This leg joins the frame of a 42 kg spraying drone to its left landing skid, at the rear; 4,000 a year, used outdoors on rough ground. Left is as seen by someone who stands in front of the drone and faces it. Measured from the ground point under the rotor centre, the frame's flat underside is 236.5 mm up and takes three vertical M4 bolts 126 mm to the left, at 198, 220 and 242 mm aft; the skid is a 14 mm tube running fore and aft, its axis 212 mm to the left and 14 mm up, cross-drilled for M4 at 294 and 314 mm aft, with the holes rising outward, square to a leg plane splayed 21° from vertical. A touchdown at 1.5 m/s leaves this leg about 12 J to absorb.

The leg has to be light, give a little and shrug off wet soil, so I mould it in glass-filled nylon. Only the three root holes are drilled afterwards, because they run vertically while the mould opens square to the splayed plane.

It is a shell 20 mm deep with 3.5 mm walls, open on the inboard side. An open section twists easily, so 2.4 mm ribs zigzag down both limbs and one crosses the knee. The leg swings aft to that knee and comes back to the skid, so it bends under a landing instead of acting as a stiff strut.

The root thickens to a 4.5 mm flange under the bolts, with gussets between them. The foot is a trough, 14.6 mm wide at its mouth, that holds the tube from both sides, so the two skid bolts mainly keep it seated.

I have kept the limbs slim for mass, and there is no reserve at 12 J. Drop tests must show whether they need more depth.

CAD program (FreeCAD, mm):

```python
"""Rear left leg, lying in its own splayed plane: aft is -x, y runs up the leg and z points outward.

The origin is level with the frame's underside, 138 to the left of the rotor centre.
"""

import math
import FreeCAD as App
import Part
from FreeCAD import Vector

DRAFT = 1
CLEAR_M4 = 4.5
LEG_X, LEG_SPLAY, LEG_DEPTH, LEG_WALL, LEG_FLANGE, LEG_RIB = 138, 21, 20, 3.5, 4.5, 2.4
REAR_LEG = [(165, 9, 0), (248, 9, 0), (410, -122, 34), (339, -245.1, 22), (284, -245.1, 0), (284, -223.5, 0), (327, -223.5, 10), (380, -125, 28), (262, -51, 120), (165, -8, 0)]
LEG_BOLT_X = 126
LEG_BOLT_Y = 220
LEG_BOLT_PITCH = 22
LEG_BRACES = (4, 5)
REAR_LEG_BOLTS = [LEG_BOLT_Y + k * LEG_BOLT_PITCH for k in (-1, 0, 1)]
REAR_SKID_BOLTS = (294, 314)


def tan(degrees):
    return math.tan(math.radians(degrees))


def outline(points, inset=0):
    """A flat wire through clockwise points (x, y, corner radius), moved inwards by inset."""
    corners = []
    for k, (x, y, radius) in enumerate(points):
        before, after = points[k - 1], points[(k + 1) % len(points)]
        u = Vector(x - before[0], y - before[1], 0).normalize()
        v = Vector(after[0] - x, after[1] - y, 0).normalize()
        turn = u.getAngle(v)
        corner = Vector(x, y, 0) + Vector(u.y + v.y, -u.x - v.x, 0) * (inset / (1 + math.cos(turn)))
        if radius:
            # outward corners get tighter, hollow ones wider
            radius += math.copysign(inset, u.cross(v).z)
            reach = radius * math.tan(turn / 2)
            middle = corner + (v - u).normalize() * (radius / math.cos(turn / 2) - radius)
            corners.append((corner - u * reach, middle, corner + v * reach))
        else:
            corners.append((corner,))
    edges = []
    for a, b in zip(corners, corners[1:] + corners[:1]):
        if len(a) == 3:
            edges.append(Part.Arc(*a).toShape())
        edges.append(Part.makeLine(a[-1], b[0]))
    return Part.Wire(edges)


def drafted(foot, end, root, tip):
    """A solid between two flat wires, foot at z = root and end at z = tip."""
    return Part.makeLoft([foot.translated(Vector(0, 0, root)), end.translated(Vector(0, 0, tip))], True, True)


LEG_ROOT = App.Placement(Vector(0, 0, 0), App.Rotation(Vector(1, 0, 0), LEG_SPLAY - 90))


def beyond_root(height):
    """Everything past the plane at this height over the leg's root."""
    block = Part.makeBox(600, 200, 100, Vector(0, -100, height))
    block.Placement = LEG_ROOT
    return block


def leg_form(points):
    """A right leg lying in its own plane, show face at z = 0, cut off at the top where it meets the frame."""
    form = drafted(outline(points), outline(points, LEG_DEPTH * tan(DRAFT)), -LEG_DEPTH, 0)
    rim = [e for e in form.Edges if e.CenterOfMass.z > -0.01 and abs(e.CenterOfMass.x - points[4][0]) > 1 and e.CenterOfMass.y < -5]
    return form.makeFillet(LEG_WALL, rim).cut(beyond_root(0))


def leg_ribs(points, root_bolts):
    """End points of the ribs: a zigzag down each limb against twisting, one across the knee, and gussets between the root's bolts."""
    corner = [Vector(x, y, 0) for x, y, radius in points]
    knee = corner[7], corner[2]
    hollow = knee[0] + (knee[0] - knee[1]) * 0.3
    ribs = [(knee[1], hollow)]
    for a, b in zip(root_bolts, root_bolts[1:]):
        ribs.append((Vector((a + b) / 2, 10, 0), Vector((a + b) / 2, -50, 0)))
    limbs = (
        (corner[8], corner[1] + (knee[1] - corner[1]) * 0.22),
        (corner[6], corner[3] + (knee[1] - corner[3]) * 0.06),
    )
    for ends, count in zip(limbs, LEG_BRACES):
        zigzag = [hollow, *(knee[k % 2] + (ends[k % 2] - knee[k % 2]) * (k / count) for k in range(1, count + 1))]
        ribs += [ends, *zip(zigzag, zigzag[1:])]
    return ribs


def leg_pockets(points, root_bolts, radius=0.6):
    """The hollows between walls and ribs, with their outward corners rounded."""
    # the trough for the skid runs out through the toe
    toe = points[4][0]
    opened = [(x - 10 - LEG_WALL if x == toe else x, y, corner) for x, y, corner in points]

    # cores lie one corner radius inside the pockets, and grow back with round corners
    ribs = []
    width = LEG_RIB + 2 * radius
    for a, b in leg_ribs(points, root_bolts):
        rib = Part.makePlane((b - a).Length + width, width, Vector(-width / 2, -width / 2, 0))
        rib.Placement = App.Placement(a, App.Rotation(Vector(0, 0, 1), math.degrees(math.atan2(b.y - a.y, b.x - a.x))))
        ribs.append(rib)
    cores = Part.Face(outline(opened, LEG_WALL + radius)).cut(ribs)

    narrowing = (LEG_DEPTH - LEG_WALL) * tan(DRAFT)
    pockets = []
    for core in cores.Faces:
        foot = core.makeOffset2D(radius).Wires[0]
        end = core.makeOffset2D(radius - narrowing).Wires[0]
        pockets.append(drafted(foot, end, -LEG_DEPTH, -LEG_WALL))
    return Part.makeCompound(pockets).cut(beyond_root(-LEG_FLANGE))


def leg_moulding(points, root_bolts, skid_bolts):
    """Hollowed and ribbed from behind; its foot is a trough for the skid."""
    skid = (points[4][1] + points[5][1]) / 2
    body = leg_form(points).cut(leg_pockets(points, root_bolts))
    return body.cut([Part.makeCylinder(CLEAR_M4 / 2, LEG_WALL, Vector(y, skid, -LEG_WALL)) for y in skid_bolts])


def leg(points, root_bolts, skid_bolts):
    holes = []
    height = 2 * LEG_FLANGE + 1
    for y in root_bolts:
        hole = Part.makeCylinder(CLEAR_M4 / 2, height, Vector(y, LEG_X - LEG_BOLT_X, -height / 2))
        hole.Placement = LEG_ROOT
        holes.append(hole)
    return leg_moulding(points, root_bolts, skid_bolts).cut(holes)


def make_rear_right_leg():
    return leg(REAR_LEG, REAR_LEG_BOLTS, REAR_SKID_BOLTS)


shape = make_rear_right_leg()

result = shape.mirror(Vector(0, 0, 0), Vector(1, 0, 0))
Part.show(result)
```
